This is the upper half of the housing at the end of a spraying drone's arm, and it holds the rotor's motor. With x outward from the rotor's axis and z up from the arm's axis, the 50 mm arm tube ends at x = -30 and has a hole for a 5 mm dowel at x = -85. The motor's foot lies at z = 36, with a 34 mm pilot and four M4 threads on a 48 mm circle. A speed controller stands on two M4 points at x = -72, y = ±30, z = 31. A 40 mm lamp closes the outer end at x = 55, and a lower half is screwed on from below along the arm's axis. The motor pulls up with 345 N and turns against the pod with 15 N m, in rain and spray. The rotor's axis must stay square to the frame. 2,000 are needed a year.

A thin cup with a half-round neck, posts and a lamp collar would be mostly chips if it were milled. At 2,000 a year it is die cast in A380, with 3 mm walls round the cup, a 4 mm motor floor and 1 to 3.6 degrees of draft, then machined, drilled and powder coated.

The neck grips the tube over about 60 mm. The halves stay 1 mm apart there, so that four of the six M4 screws really clamp. At the two beside the lamp they meet on lands, and these screws can't bend the cup. Friction alone might let the pod creep round the tube and tilt the rotor, so a dowel at x = -85 fixes the angle.

Each screw post runs into the neck or cup by a web of its full width. The two posts at x = -72 rise to 31 mm and also carry the speed controller. The motor's pilot hole is machined to 34.2 mm after casting.

The part in CadQuery (millimetres):

```python
"""Upper pod."""

import math
import cadquery as cq

DOWEL_FIT = 0.03
TUBE_D = 50
POD_WALL, POD_FLOOR, POD_GAP, POD_BLEND, DRAFT = 3, 4, 0.5, 1.5, 2  # walls
POD_UPPER = [(49, POD_GAP), (47, 36)]  # radius and height, from the split outward
NECK_END, NECK_R, LAMP_D, LAMP_END = -108, 29.5, 40, 55
CLAMP_SCREWS = [(-97, 30), (-72, 30), (37, 37)]  # the halves close on the tube at the first two pairs
CLAMP_LAND = 9.6  # at the third pair they meet on lands, so that these screws don't bend the cup over the lamp
CLAMP_BOSS, CLAMP_H, CLAMP_WEB, CLAMP_FLANGE, ESC_POST_H = 10, 16, 8, (33, 5), 31
GATE_LAND = (16, 2.8)  # on the rim, where the die casting's runner is trimmed off
CLOCK_X, CLOCK_PIN = -85, (5, 8)  # a dowel in the upper half stands in the tube and sets the rotor's axis
MOTOR_FOOT = 36
MOTOR_PILOT = 34
MOTOR_PCD = 48


def polar(r, angle):
    return r * math.cos(math.radians(angle)), r * math.sin(math.radians(angle))


def bore(d, depth, z, *places):
    """Round tools that go down from z at each place, or up if the depth is negative."""
    return cq.Workplane("XY", origin=(0, 0, z)).pushPoints(places).circle(d / 2).extrude(-depth)


def trough(r, start, end):
    """Half a round along x above the split, with draft on its ends."""
    lean = r * math.tan(math.radians(DRAFT + 1))
    sides = (
        cq.Workplane("XZ")
        .polyline([(start, POD_GAP), (end, POD_GAP), (end - lean, r + 1), (start + lean, r + 1)])
        .close()
        .extrude(r + 1, both=True)
    )
    return cq.Workplane("YZ", origin=(start, 0, 0)).circle(r).extrude(end - start).intersect(sides)


def turned_cup(profile, bottom, blend):
    """A solid cup about the z axis, with its top edge rounded."""
    return (
        cq.Workplane("XZ")
        .polyline([(0, bottom), *profile, (0, profile[-1][1])])
        .close()
        .revolve(360, (0, 0, 0), (0, 1, 0))
        .edges(">Z")
        .fillet(blend)
    )


def clamp_screws():
    return [(x, s * y) for x, y in CLAMP_SCREWS for s in (1, -1)]


def motor_screws():
    return [polar(MOTOR_PCD / 2, 45 + 90 * k) for k in range(4)]


def is_hollow(edge, solid):
    """Whether an edge of a solid is sharp and hollow."""
    faces = edge.ancestors(solid, "Face").Faces()
    if len(faces) != 2:
        return False
    middle = edge.positionAt(0.5)
    a, b = [face.normalAt(middle) for face in faces]
    if a.getAngle(b) <= math.radians(3):
        return False
    return solid.isInside(middle + (a - b).normalized() * 0.3)


def pod_outside():
    """The upper half of the pod before it is hollowed, standing on its split: the cup, the neck round the arm with its flange, the lamp's collar and the screw posts."""
    outside = turned_cup(POD_UPPER, POD_GAP, 3)
    outside = outside.union(trough(NECK_R, NECK_END, -25))
    outside = outside.union(trough(LAMP_D / 2 + POD_WALL, 25, LAMP_END))

    flange_start = CLAMP_SCREWS[0][0]
    outside = outside.union(
        cq.Workplane("XY", origin=(0, 0, POD_GAP))
        .moveTo((flange_start - 25) / 2, 0)
        .rect(-flange_start - 25, 2 * CLAMP_FLANGE[0])
        .extrude(CLAMP_FLANGE[1] - POD_GAP, taper=DRAFT)
    )

    foot = CLAMP_BOSS + CLAMP_H * math.tan(math.radians(DRAFT))
    for x, y in clamp_screws():  # each post runs into the neck or the cup by a web of its full width
        inward = math.degrees(math.atan2(-y, -x if x > 0 else 0))
        dx, dy = polar(CLAMP_WEB / 2, inward)
        outside = outside.union(
            cq.Workplane("XY", origin=(0, 0, POD_GAP))
            .moveTo(x + dx, y + dy)
            .slot2D(CLAMP_WEB + foot, foot, inward)
            .extrude(CLAMP_H - POD_GAP, taper=DRAFT)
        )

    solid = outside.solids().val()
    outside = outside.edges().filter(lambda edge: is_hollow(edge, solid)).fillet(POD_BLEND)

    gate = (
        cq.Workplane("XY")
        .moveTo(0, POD_UPPER[0][0] - GATE_LAND[1] / 2)
        .rect(*GATE_LAND)
        .extrude(POD_GAP)
    )
    lands = cq.Workplane("XY").pushPoints(clamp_screws()[4:]).circle(CLAMP_LAND / 2).extrude(POD_GAP)
    outside = outside.union(gate).union(lands)

    for x, y in clamp_screws()[2:4]:
        outside = outside.union(
            cq.Workplane("XY", origin=(0, 0, CLAMP_H))
            .moveTo(x, y)
            .circle(CLAMP_BOSS / 2 - 0.4)
            .extrude(ESC_POST_H - CLAMP_H, taper=DRAFT / 2)
        )
    return outside


def pod_casting():
    (r0, _), (r1, top) = POD_UPPER
    room = [(r0 - POD_WALL, 0), (r1 - POD_WALL, top - POD_FLOOR)]
    return (
        pod_outside()
        .cut(turned_cup(room, 0, 1.5))
        .cut(cq.Workplane("YZ", origin=(-25, 0, 0)).circle(TUBE_D / 2).extrude(-100))
        .cut(cq.Workplane("YZ", origin=(LAMP_END + 10, 0, 0)).circle(LAMP_D / 2).extrude(-40))
    )


pod = (
    pod_casting()
    .cut(bore(MOTOR_PILOT + 0.2, 2 * POD_FLOOR, MOTOR_FOOT, (0, 0)))
    .cut(bore(4.5, 2 * POD_FLOOR, MOTOR_FOOT, *motor_screws()))
    .cut(bore(3.3, ESC_POST_H, ESC_POST_H, *clamp_screws()))
    .cut(bore(4, -(CLAMP_H + 3), 0, *clamp_screws()))
    .cut(bore(4, 10, ESC_POST_H, *clamp_screws()[2:4]))
    .cut(bore(CLOCK_PIN[0] - DOWEL_FIT, NECK_R, NECK_R, (CLOCK_X, 0)))
)

result = pod
```
